The shaft of a stepper motor, 30,000 a year. z = 0 is the mounting face, positive outward.

- Output: 8 H7 coupling with a set screw, out to z = 21.
- Bearings: 8 mm bore, 7 mm wide, from z = -10 to -3 and -73 to -66, tight on the shaft. The front one goes on over the output end.
- Against each bearing's inner side sits a loose sleeve, 8.15 mm bore, 2.2 mm long, which needs a shoulder.
- Rotor: two halves pressed on from opposite ends, sheet bore 8.94 mm, meeting a stop at z = -37.7. A 1 mm disc with a 10.2 mm bore lies round the stop. Ring magnets, 9.4 mm bore, magnetised lengthwise, surround the shaft.
- Sensor magnet 6 × 2.5 mm, glued in the rear end, its face at z = -79.7.

Loads: 75 N across at z = 20, 15 N along, 2 N m.

Magnets magnetised lengthwise rule out ordinary steel, which would short them. Stainless 303 is practically non-magnetic and turns well.

The core is 9 mm and knurled, so that it bites in the 8.94 mm sheets yet passes the magnets. It ends at z = -12.2 and -63.8, as shoulders for the sleeves. The knurl is straight, with 47 ridges and grooves 0.28 mm deep, and its narrow crests sink 0.03 mm into the bores. A plain 9 mm core would have to stretch the sheets by up to 0.06 mm, or 0.7 %, and they yield at under 0.2 %. A collar of 10 × 1 mm stops both rotor halves and fits inside the disc.

The journals are ground to 8 mm. Reliefs of 7.6 mm at the shoulders let the wheel run out. The front one is the weakest loaded section: 1840 N mm / 43 mm³ = 43 MPa in bending, and 23 MPa in torsion.

The output end is 7.99 mm, so bearing and coupling slide over it. A flat 15 mm long, 7.5 mm across, takes the set screw.

The rear end stops at z = -79.5, with a 6.1 mm recess 2.3 mm deep. The sensor magnet stands 0.2 mm out of it.

CAD program (CadQuery, mm):

```python
"""Shaft."""

import cadquery as cq

LEAD_IN = 0.3
BELL_L = 11
SPIGOT_H = 1
BEARING_Z = 1  # the inner face of each bearing, outward from the end of the stator stack
SHEET, STATOR_SHEETS = 0.5, 108
STACK_L = SHEET * STATOR_SHEETS
BODY_L = STACK_L + 2 * BELL_L
SEGMENT_SHEETS = 23
MAGNET_T = 1.5
SEPARATOR_T = 1
SEGMENT_L = SHEET * SEGMENT_SHEETS
HALF_L = 2 * SEGMENT_L + MAGNET_T  # from the collar, pressed and bonded; held to 0.25 mm each way by a sheet more or less in the outer segment
ROTOR_L = 2 * HALF_L + SEPARATOR_T
END_GAP = 0.7  # from the rotor to the front housing, which stops a pull on the shaft
SHAFT_D, SHAFT_OUT, SHAFT_CHAMFER = 8, 21, 0.3
END_D, END_FROM = 7.99, -2  # the output end is ground under the journals, so that the bearing and an 8 H7 hub slide over it
SHAFT_IN = 79.5
FLAT_L = 15
FLAT_ACROSS = 7.5
CORE_D = 9  # over the knurl
KNURL_H, KNURL_RIDGES = 0.28, 47  # straight, with V grooves of 90 degrees that leave narrow crests to bite in the rotor's sheets
SLEEVE_L = 2.2
RELIEF_D, RELIEF_W = 7.6, 0.9  # the grinding wheel's run-out at both shoulders
CORE_FRONT = -BELL_L + BEARING_Z - SLEEVE_L
CORE_REAR = -BODY_L - CORE_FRONT
STOP_D, STOP_Z = 10, -BELL_L - SPIGOT_H - END_GAP - ROTOR_L / 2  # the collar on which both halves of the rotor stop
SENSE_SEAT_D = 6.1
SENSE_SEAT_H = 2.3


def ring(outside, bore, height):
    return cq.Workplane("XY").circle(outside / 2).circle(bore / 2).extrude(height)


r, end, core, c = SHAFT_D / 2, END_D / 2, CORE_D / 2, SHAFT_CHAMFER
shaft = (
    cq.Workplane("XZ")
    .polyline([(0, SHAFT_OUT), (r - c, SHAFT_OUT), (end, SHAFT_OUT - c), (end, END_FROM), (r, END_FROM - LEAD_IN),
               (r, CORE_FRONT), (core - 0.1, CORE_FRONT), (core, CORE_FRONT - LEAD_IN),
               (core, CORE_REAR + LEAD_IN), (core - 0.1, CORE_REAR), (r, CORE_REAR), (r, LEAD_IN - SHAFT_IN), (r - LEAD_IN, -SHAFT_IN), (0, -SHAFT_IN)])
    .close()
    .revolve(360, (0, 0, 0), (0, 1, 0))
)

# The knurl runs the core's whole length; the collar then fills its grooves at the stop.
grooves = (
    cq.Workplane("XY", origin=(0, 0, CORE_REAR))
    .polarArray(core, 0, 360, KNURL_RIDGES)
    .polygon(4, 2 * KNURL_H)
    .extrude(CORE_FRONT - CORE_REAR)
)
collar = cq.Workplane("XY", origin=(0, 0, STOP_Z - SEPARATOR_T / 2)).circle(STOP_D / 2).extrude(SEPARATOR_T)
shaft = shaft.cut(grooves).union(collar)

for z in (CORE_FRONT, CORE_REAR - RELIEF_W):
    shaft = shaft.cut(ring(CORE_D, RELIEF_D, RELIEF_W).translate((0, 0, z)))

sense_seat = cq.Workplane("XY", origin=(0, 0, -SHAFT_IN)).circle(SENSE_SEAT_D / 2).extrude(SENSE_SEAT_H)
flat = (
    cq.Workplane("XY", origin=(FLAT_ACROSS - r, 0, SHAFT_OUT - FLAT_L))
    .box(r, SHAFT_D, FLAT_L, centered=(False, True, False))
)

result = shaft.cut(sense_seat).cut(flat)
```
